The lower half of a plug that brings a toy's motor lead to its battery box. Yearly need: 100,000. Sizes are from the middle of the socket; the lead leaves toward +x, and z is up from the box's top.

- Four studs, 4.8 mm across and 1.7 mm high, stand on an 8 mm square. They may carry small moulding scars on top.
- A key on the box, 1.6 × 1.6 mm and 1.5 mm high, is centred at x -7.1. The plug must go on in this one position only.
- Four flat contacts stand 0.9 mm above the box, at y ±1.1 and ±3.3.
- The plug's own four contacts are 1.2 mm strips that lie at z 3.2. Their tips come down at x 0, within 1 mm either way, and their anchors at x 9.8, to 1.4 mm deep.
- A lid holding a flat lead, 5.4 × 1.35 mm, is joined on at z 3.2 for good.
- Free room is 10 mm to each side in y.
- A child pulls it off with about 20 N.

The contacts fix a height of 3.2 mm. Below, the base is hollowed 1.8 mm deep to clear the studs, with shallow wells for their scars, and a 1.4 mm floor is left. A nose toward the lead stays solid, which gives depth for the contacts' anchors.

Grip comes from eight ribs, 0.6 mm wide, that press on the studs' outer sides with 0.02 mm each. Narrow ribs give, where a full wall would hold too hard; the 20 N is to be tested. Only one wall has a notch for the key, 0.2 mm wider on each side, so three of the four positions are blocked.

Each tip has a window of 2.4 × 1.3 mm. The anchor slots are 1.16 mm wide, so the 1.2 mm strips press in and stay put while the lid goes on.

ABS moulds crisply and welds by ultrasound. Two shallow grooves on top take the lid's weld ridges, and two pegs line it up. A small lip sticks out at the nose.

The model, in CadQuery:

```python
"""Plug base. Hollow below like a plate, with two ribs for each stud and a notch for the box's key. The lead leaves by the nose, toward +x."""

import cadquery as cq

PITCH = 8
PLAY = 0.2  # between neighbouring pieces, and of a shaft in its hole
GRIP = 0.04  # interference of pin ribs and studs; their cavities are tuned to 0.01, as for all such bricks
DRAFT = 0.6
LEAD_IN = 0.3
STUD_D, STUD_H = 4.8, 1.7
PLATE_H = 3.2
BASE_POCKET = STUD_H + PLAY / 2
GATE_WELL = 0.3
PEG_D = 1.8
CONTACT_PITCH = 2.2
CONTACT_W = 1.2
CONTACTS = [(k - 1.5) * CONTACT_PITCH for k in range(4)]
KEY_Y, KEY = 7.1, (1.6, 1.6, 1.5)  # on the box; only one of the plug's four sides has a notch for it
PLUG_W, PLUG_WALL, STUD_RIB_W = 2 * PITCH - PLAY, 1.2, 0.6  # eight ribs grip the studs: it comes off with about 20 N
PLUG_NOSE_X = 12.8
PLUG_NOSE_W = 10.8
PLUG_LIP = (0.8, 8, 2)
PLUG_PEGS, PLUG_PEG_H, TIP_WINDOW_L, ANCHOR_HOLE = [(-5.4, -2.5), (-5.4, 2.5)], 1.5, 2.4, (1, 1.6)
WELD_GROOVE = (0.8, 0.15)
WELD_X = (-7.2, 12)
WELD_Y = 4.75
PLUG_LEAF_L = 9.1  # the flat of the plug's contact, from tip to anchor; 6 of it spring, and the socket's contact lifts the tip by 0.6: 0.5 N


def peg(diameter, height):
    return cq.Workplane("XY").circle(diameter / 2).extrude(height).faces(">Z").edges().chamfer(LEAD_IN)


def plug_outline():
    w, n = PLUG_W / 2, PLUG_NOSE_W / 2
    return (
        cq.Workplane("XY")
        .polyline([(-w, -w), (w, -w), (w, -n), (PLUG_NOSE_X, -n), (PLUG_NOSE_X, n), (w, n), (w, w), (-w, w)])
        .close()
    )


def weld_seams():
    """A bar along each side of the contacts, hanging from z = 0. It cuts the grooves for the lid's weld ridges."""
    return (
        cq.Workplane("XY", origin=((WELD_X[0] + WELD_X[1]) / 2, 0, 0))
        .rarray(1, 2 * WELD_Y, 1, 2)
        .rect(WELD_X[1] - WELD_X[0], WELD_GROOVE[0])
        .extrude(-WELD_GROOVE[1])
    )


inside, rib_face = PLUG_W - 2 * PLUG_WALL, (PITCH + STUD_D - GRIP) / 2
rib_span = 2 * rib_face + PLUG_WALL
pocket = (
    cq.Sketch()
    .rect(inside, inside)
    .rarray(rib_span, PITCH, 2, 2)
    .rect(PLUG_WALL, STUD_RIB_W, mode="s")
    .reset()
    .rarray(PITCH, rib_span, 2, 2)
    .rect(STUD_RIB_W, PLUG_WALL, mode="s")
    .reset()
    .push([(-KEY_Y, 0)])
    .rect(2 * KEY[1], KEY[0] + 2 * PLAY)
    .reset()
    .clean()
)
# room for the gate scar on a stud
gate_wells = (
    cq.Workplane("XY", origin=(0, 0, BASE_POCKET))
    .rarray(PITCH, PITCH, 2, 2)
    .circle(STUD_D / 4)
    .extrude(GATE_WELL, both=True)
)
tip_windows = (
    cq.Workplane("XY")
    .pushPoints([(0, y) for y in CONTACTS])
    .rect(TIP_WINDOW_L, CONTACT_W + PLAY / 2)
    .extrude(2 * PLATE_H)
)
anchor_holes = (
    cq.Workplane("XY", origin=(0, 0, PLATE_H))
    .pushPoints([(PLUG_LEAF_L + ANCHOR_HOLE[0] / 2, y) for y in CONTACTS])
    .rect(ANCHOR_HOLE[0], CONTACT_W - GRIP)
    .extrude(-ANCHOR_HOLE[1])
)

part = (
    plug_outline()
    .extrude(PLATE_H, taper=DRAFT)
    .union(
        cq.Workplane("XY", origin=(PLUG_NOSE_X, 0, 0))
        .box(2 * PLUG_LIP[0], *PLUG_LIP[1:], centered=(True, True, False))
    )
    .cut(cq.Workplane("XY").placeSketch(pocket).extrude(BASE_POCKET))
    .cut(gate_wells)
    .cut(tip_windows)
    .cut(anchor_holes)
    .cut(weld_seams().translate((0, 0, PLATE_H)))
)
for x, y in PLUG_PEGS:
    part = part.union(peg(PEG_D, PLUG_PEG_H).translate((x, y, PLATE_H)))

result = part
```
